Inside a small servo, a circuit board 15.4 mm wide is soldered to the motor at one end and only lies against ledges at the other, so something must press it up and stop it rattling in a vibrating model. Measured along the case from its middle, the nearest ledges are at 6.55 mm, one at each edge of the board; the motor's end reaches −1.6 mm and soldered wires begin at about 10 mm. The gap between the board and the flat cover beneath is 1.3 mm, the cover is 16.1 mm wide inside, and it closes from below; 100,000 a year.

A strip of soft foam does this without a precise fit. It is 1.8 mm thick in a 1.3 mm gap, so it is squeezed by 28%. That takes up the tolerances of board and cover and still presses lightly.

The pad is 12 × 4 mm and centred at 6.2 mm, almost in line with the ledges, so it pushes the board against them and hardly bends it. It ends at 8.2 mm, clear of the soldered wires.

It is cut on a steel-rule die from self-adhesive strip, which needs little tooling. The adhesive holds it to the cover, so it arrives in place when the cover is closed. The corners are rounded to 1 mm.

CAD program (CadQuery, mm):

```python
"""Foam pad, uncompressed. The origin is the pad's own centre, 6.2 mm from the middle of the case; x runs across the case, y along it, and the adhesive face is on z = 0."""

import cadquery as cq

PAD_W = 12
PAD_L = 4
PAD_R = 1
PAD_T = 1.8

pad = (
    cq.Workplane("XY")
    .rect(PAD_W, PAD_L)
    .extrude(PAD_T)
    .edges("|Z")
    .fillet(PAD_R)
)

result = pad
```
